A lifting arm's column is a 159 mm pipe standing on a flat 500 mm square foot, and it must resist an overturning moment of 2.8 kN m from any side. Design the rib that braces pipe to foot on each of the foot's four diagonals. Measured from the pipe's axis, levelling nuts on the same diagonals begin at 269 mm, and the pipe's own weld to the foot runs all round at 79.5 mm. Yearly need: 240.

The pipe alone is strong enough. The ribs are there to stiffen its root and to take load off the ring weld.

If two opposite ribs took the whole moment, each would carry 2.8 kN m / 380 mm = 7.4 kN. I make the rib a sloping band about 77 mm wide in 15 mm S235, which then sees about 7 MPa.

It meets the foot from 148 to 232 mm from the axis, leaving 37 mm for a spanner at the levelling nut. It meets the pipe from 158 to 288 mm up. The corner between is left open, so the ring weld runs through without a stop and can be inspected and painted. The top ends in a 26 mm flat, since a sharp point would burn away in welding.

All edges are straight, and the laser cuts the whole part.

CAD program (CadQuery, mm):

```python
"""Column gusset."""

import cadquery as cq

PIPE_D = 159
GUSSET_T, GUSSET_H, GUSSET_TOP_W, GUSSET_HEEL, GUSSET_TOE, GUSSET_ARCH = 15, 288, 26, 148, 232, 158

wall = PIPE_D / 2
gusset = (
    cq.Workplane("XY")
    .polyline([
        (GUSSET_HEEL, 0),
        (GUSSET_TOE, 0),
        (wall + GUSSET_TOP_W, GUSSET_H),
        (wall, GUSSET_H),
        (wall, GUSSET_ARCH),
    ])
    .close()
    .extrude(GUSSET_T)
)

result = gusset
```
